Two of these guide a pneumatic piston, so we need 3,000 a year. The piston slides 20 mm at up to 0.5 m/s in an anodised aluminium bore of 32 mm, lightly greased, at -10 to +70 °C.

Each ring lives in a groove 29 mm across at the root and 2.7 mm wide; the piston beside it is 31.5 or 31.6 mm across and must not touch the bore. The groove centres are 12.4 mm apart. A pole reaches 26.3 mm past the centre of the front groove and has 0.5 mm of room to each side, so the play of these rings decides whether it rubs.

Side loads are small: the piston's 145 g and some magnetic pull. The ring has to go over the piston's full diameter by hand, and air must be able to pass it.

Acetal slides well on anodised aluminium and is springy enough to open over the piston. The wall sets the play, so the ring is turned from tube and not moulded, then split with a 2 mm gap. The gap lets it open from 29 mm to pass the piston, and lets air through.

It is 31.9 mm outside, 0.1 mm under the bore, and stands at least 0.15 mm proud of the piston. At 2.5 mm wide it has 0.2 mm of play in its groove.

Over both rings the guided length is 12.4 + 2.5 = 14.9 mm. The pole's tip, 25 mm past the front ring, can then move 0.05 + 25 x 0.1/14.9 = 0.22 mm sideways, under half its room.

The model, in CadQuery:

```python
"""Wear ring. Split guide ring. Origin: its centre."""

import cadquery as cq

BORE = 32
WEAR_ROOT_D = 29
WEAR_W = 2.5
WEAR_PLAY, WEAR_SPLIT = 0.1, 2

ring = (
    cq.Workplane("XY")
    .circle((BORE - WEAR_PLAY) / 2)
    .circle(WEAR_ROOT_D / 2)
    .extrude(WEAR_W / 2, both=True)
)
split = cq.Workplane("XY").box(BORE, WEAR_SPLIT, 2 * WEAR_W, centered=(False, True, True))

result = ring.cut(split)
```
